A post insulator on a 24 kV isolator has a glass-epoxy rod as its core. This part is its lower end and fixes the rod to a steel beam.

1. The rod is 30 mm in diameter. Its lower end stands 27 mm above the beam.
2. One M12 bolt comes up through a 13.5 mm hole in the beam and reaches 14.5 mm above the beam's face.
3. The line pulls the post's head, 300 mm above the beam, with 500 N lengthwise and 250 N sideways. Together that is 559 N, or 168 N m at the beam.
4. Silicone is later moulded over the rod and most of this part. Edges under it must not cut it or concentrate the field.
5. Polluted outdoor air, -40 to +40 °C.
6. Three posts per isolator, 1,800 a year.

Glass-epoxy takes no thread that would bear 168 N m, so the rod is gripped from outside. The foot is a turned steel socket that is crimped onto it. Mild steel flows under the crimping tool without cracking, and zinc flake protects it.

It is 38 mm in diameter and 52 mm long, with a bore of 30.2 mm that holds 25 mm of the rod. The wall is 3.9 mm. Into a bore of 30 mm a rod of full size wouldn't slide; the 0.2 mm of play lets it in, and the crimp then closes that gap. At the bore's floor the line's pull makes 559 N x 273 mm = 153 N m, and the tube section there sees 47 MPa. Whether the crimp itself holds must be tested.

Below, the flat end stands on the beam. Tilting over its edge, 18 mm from the bolt, 168 N m pull the bolt with 9.3 kN. The M12 thread is 17.5 mm deep for the bolt's 14.5. Its drilled hole stops 2.4 mm short of the socket, so no water gets through to the rod.

The mouth is rounded by 2 mm under the silicone.

The model, in CadQuery:

```python
"""Post foot."""

from math import radians, tan
import cadquery as cq

COARSE = {3: 0.5, 4: 0.7, 5: 0.8, 6: 1, 8: 1.25, 10: 1.5, 12: 1.75, 24: 3}  # ISO 261 pitches
TAP_DRILL = {3: 2.5, 4: 3.3, 5: 4.2, 6: 5, 8: 6.8, 10: 8.5, 12: 10.2, 24: 21}
DRILL_POINT = 140
POST_CORE_D = 30
CRIMP_PLAY = 0.2  # on the bore's diameter, so that the rod slides in; the crimp closes it
FITTING_R, FITTING_L, FITTING_FLOOR, FOOT_THREAD = 19, 52, 27, 17.5


def turn(profile):
    """Revolves corners (r, z) about z."""
    return cq.Workplane("XZ").polyline(profile).close().revolve(360, (0, 0), (0, 1))


def drilled(d, depth):
    """A blind hole from z = 0 upwards, with the drill's point."""
    return turn([(0, 0), (d / 2, 0), (d / 2, depth), (0, depth + d / 2 / tan(radians(DRILL_POINT / 2)))])


def tapped(d, depth):
    """A blind thread from z = 0 upwards; its core hole goes three pitches deeper."""
    core = drilled(TAP_DRILL[d], depth + 3 * COARSE[d])
    return core.union(cq.Workplane("XY").circle(d / 2).extrude(depth))


def socket_for(core, floor, mouth):
    """The blind bore, with its lead-in, that is crimped on a glass-epoxy rod."""
    return turn([(0, floor), (core / 2, floor), (core / 2, mouth - 0.5), (core / 2 + 0.5, mouth), (0, mouth)])


def fitting():
    return (
        cq.Workplane("XY")
        .circle(FITTING_R)
        .extrude(FITTING_L)
        .faces("<Z").edges().fillet(1)
        .faces(">Z").edges().fillet(2)
        .cut(socket_for(POST_CORE_D + CRIMP_PLAY, FITTING_FLOOR, FITTING_L))
    )


result = fitting().cut(tapped(12, FOOT_THREAD))
```
